The drone's nose is a plastic tub with a lid, and its electronics must stay dry under a hose. Please design the seal for the joint, 300 a year.

Both rims are flat. Their wall's outer face follows this plan, in mm, mirrored about x = 0: (180, -208), (180, -347), (121, -373), (98, -444), (30, -456). The rims reach from 2 mm outside that line to 2.5 mm inside it.

Four stops, 6 mm in diameter, stand on the tub at (±125, -376) and (±152, -203.5). Four screws draw the lid onto them, which leaves a gap of 2 mm. The lid is thin and should not bow between the screws.

It is opened for service, so the seal must stay on the tub. 0 to 45 °C, pesticide mist.

With four screws round a long rim, the seal has to be soft. I take self-adhesive closed-cell foam, 3 mm thick, which the stops let the lid squeeze to 2 mm, by a third. Rubber of that thickness would push the lid up between the screws.

The ring follows the plan from 1 mm outside the line to 2.5 mm inside, so it is 3.5 mm wide. Its inner edge is flush with the wall's inside. Outside it leaves 1 mm of rim free and passes the stops with about 0.4 mm to spare, so no notches break it.

A steel-rule die cuts the outline in one stroke and is cheap enough for 300 a year. The glue holds the ring on the tub when the lid comes off.

The model, in build123d:

```python
"""Nose gasket."""

from functools import cache
from build123d import *

SHELL = 2.5
RIM_W = 2
GASKET_T = 3
NOSE_REAR = -208
NOSE_PLAN = [(180, NOSE_REAR), (180, -347), (121, -373), (98, -444), (30, -456)]
Z = Vector(0, 0, 1)


def outline(corners, inset=0):
    """A face through corners (x, y) or (x, y, radius), moved inward by inset."""
    spots = [Vector(*c[:2]) for c in corners]
    turn = 1 if sum(a.cross(b).Z for a, b in zip(spots, spots[1:] + spots[:1])) > 0 else -1
    rounds = []
    for before, here, after, corner in zip(spots[-1:] + spots, spots, spots[1:] + spots[:1], corners):
        a, b = (here - before).normalized(), (after - here).normalized()
        radius = corner[2] - inset * turn * (1 if a.cross(b).Z > 0 else -1) if len(corner) > 2 and corner[2] else 0
        rounds.append((here + Z.cross(a + b) * (turn * inset / (1 + a.dot(b))), radius))
    with BuildSketch() as sketch:
        Polygon(*[at for at, _ in rounds][::turn], align=None)
        for at, radius in rounds:
            if radius > 0:
                fillet(sketch.vertices().sort_by_distance(at)[0], radius)
    return sketch.sketch.face()


def both_sides(half):
    """An outline that is symmetric about x = 0, from its right half."""
    return half + [(-c[0], *c[1:]) for c in half[::-1] if c[0]]


NOSE_OUTLINE = both_sides(NOSE_PLAN)


@cache
def make_nose_gasket():
    with BuildPart() as part:
        with BuildSketch():
            add(outline(NOSE_OUTLINE, -RIM_W / 2))
            add(outline(NOSE_OUTLINE, SHELL), mode=Mode.SUBTRACT)
        extrude(amount=GASKET_T)
    return part.part


result = make_nose_gasket()
```
